A floor-cleaning robot has a round deck with a lift-out dust bin in it. This part covers deck and bin, and the owner lifts it off by hand to reach the bin.

Plan positions are from the wheel axle's middle (x forward, y left), heights from the deck's top face, in mm.

- Free circle inside the surrounding rim: radius 130. The rim's top is at 4.5.
- Three magnets of 6 x 2 in the deck at (105, 0), (-75, 75) and (-95, -45), each flush with the floor of a recess 8.4 wide and 1 deep.
- Two keys, each 14.6 x 13.6, at (57.5, -40.5) and (72.5, -40.5), with tops at 3.7. They must move freely.
- The bin's top is at 0.9. It has a finger recess over 12 deep from x -40 to -18 and y 2.2 to 18.2.
- It must bear a hand leaning on it.
- 200,000 a year.

The part is a visible disc that is handled often, so I mould it in PC-ABS. It is 256 mm across and 2.5 mm thick, with its top flush with the keys.

Three pegs under it reach into the deck's recesses. Each holds a 6 x 2 magnet face to face with the one in the deck, so the pegs locate the lid as well as hold it. Only the front one is 8.2 mm round, with 0.1 mm of play on each side. Three such pegs forgive only 0.2 mm over the 205 mm between the farthest two, but lid and deck, each moulded to about ±0.3 mm over that length, can differ by 0.6 mm, and some lids wouldn't drop in. So the peg at (-75, 75) is 7.4 mm round, and so is the one at (-95, -45), except for two opposite ribs, 0.8 mm wide, that keep it 8.2 mm across, square to the line to the front peg. Both can shift 0.5 mm toward or away from the front peg, which with that peg's own 0.1 mm takes up the 0.6 mm, and the ribs keep the lid from turning. The slimmer pegs leave 0.7 mm of wall beside their magnets. A low skirt ends 0.1 mm above the deck. The underside is 1.2 mm above the deck and 0.3 mm above the bin, so a leaning hand only bends the plate until it rests on them. It needs no ribs.

Outside the skirt the edge is thinner and stands 1.9 mm off the deck, which gives a fingernail a hold.

One window of 30.2 x 14.2 mm clears both keys by 0.3 mm. The sprue is on the underside, on a pip that hangs into the bin's finger recess, so the top has no gate mark. The top has a shallow sunk field, a seam and grooves 0.2 mm deep.

The model, in CadQuery:

```python
"""Lid. Heights here count from the floor; the deck's top face is at 78.5."""

import math
import cadquery as cq

DECK_TOP = 78.5
LID_R, LID_UNDER, LID_EDGE, LID_TOP = 128, 79.7, 80.4, 82.2
LID_SEAM_X, LID_FIELD_Y, LID_RIB_PITCH = 49.5, -47.5, 4
LID_MAGNETS, LID_GATE = [(105, 0), (-75, 75), (-95, -45)], (-29, 10)
KEYS, KEY_SIZE = [(57.5, -40.5), (72.5, -40.5)], (14.6, 13.6)


def level(z):
    return cq.Workplane("XY", origin=(0, 0, z))


def key_window(more):
    width = KEYS[1][0] - KEYS[0][0] + KEY_SIZE[0] + 2 * more
    depth = KEY_SIZE[1] + 2 * more
    return (
        level(LID_UNDER)
        .moveTo((KEYS[0][0] + KEYS[1][0]) / 2, KEYS[0][1])
        .rect(width, depth)
        .extrude(LID_TOP - LID_UNDER)
        .edges("|Z")
        .fillet(0.8)
    )


lid = (
    cq.Workplane("XZ")
    .moveTo(0, LID_UNDER)
    .lineTo(LID_R - 4, LID_UNDER)
    .lineTo(LID_R - 4, DECK_TOP + 0.1)
    .lineTo(LID_R - 2.6, DECK_TOP + 0.1)
    .lineTo(LID_R - 2.6, LID_EDGE)
    .lineTo(LID_R, LID_EDGE)
    .lineTo(LID_R, LID_TOP - 0.8)
    .tangentArcPoint((-0.8, 0.8))
    .lineTo(0, LID_TOP)
    .close()
    .revolve(360, (0, 0), (0, 1))
)

# pegs that hold the magnets; the front one locates the lid
front, free, ribbed = LID_MAGNETS
peg_height = LID_UNDER - (DECK_TOP - 1)
way = math.degrees(math.atan2(front[1] - ribbed[1], front[0] - ribbed[0]))  # toward the front peg
ribbed_peg = (
    level(DECK_TOP - 1)
    .circle(3.7)
    .extrude(peg_height)
    .union(level(DECK_TOP - 1).rect(0.8, 10).extrude(peg_height))
    .intersect(level(DECK_TOP - 1).circle(4.1).extrude(peg_height))
    .rotate((0, 0, 0), (0, 0, 1), way)
    .translate((*ribbed, 0))
)  # its two ribs keep the lid from turning
lid = (
    lid.union(level(DECK_TOP - 1).pushPoints([front]).circle(4.1).extrude(peg_height))
    .union(level(DECK_TOP - 1).pushPoints([free]).circle(3.7).extrude(peg_height))
    .union(ribbed_peg)
    .cut(level(DECK_TOP - 1).pushPoints(LID_MAGNETS).circle(6.05 / 2).extrude(2))
)

# the sprue's pip, which lies in the bin's grip
lid = lid.union(level(DECK_TOP - 1).pushPoints([LID_GATE]).circle(2.2).extrude(peg_height))

# the grained field
face = level(LID_TOP - 1).circle(LID_R - 1.5).extrude(2)
field = (
    level(LID_TOP)
    .moveTo(-200, LID_FIELD_Y)
    .rect(LID_SEAM_X + 200, 200 - LID_FIELD_Y, centered=False)
    .extrude(-0.2)
    .intersect(face)
)
seam = (
    level(LID_TOP)
    .moveTo(LID_SEAM_X - 0.5, LID_FIELD_Y)
    .rect(1, 200 - LID_FIELD_Y, centered=False)
    .extrude(-0.5)
    .intersect(face)
)
lid = lid.cut(field).cut(seam)

ribs = level(LID_TOP)
for x in range(-112, 113, LID_RIB_PITCH):
    y = -math.sqrt((LID_R - 2.5) ** 2 - x * x)
    ribs = ribs.moveTo(x - 0.6, y).rect(1.2, LID_FIELD_Y - 1 - y, centered=False)
lid = lid.cut(ribs.extrude(-0.2))

lid = lid.cut(key_window(0.3))

result = lid
```
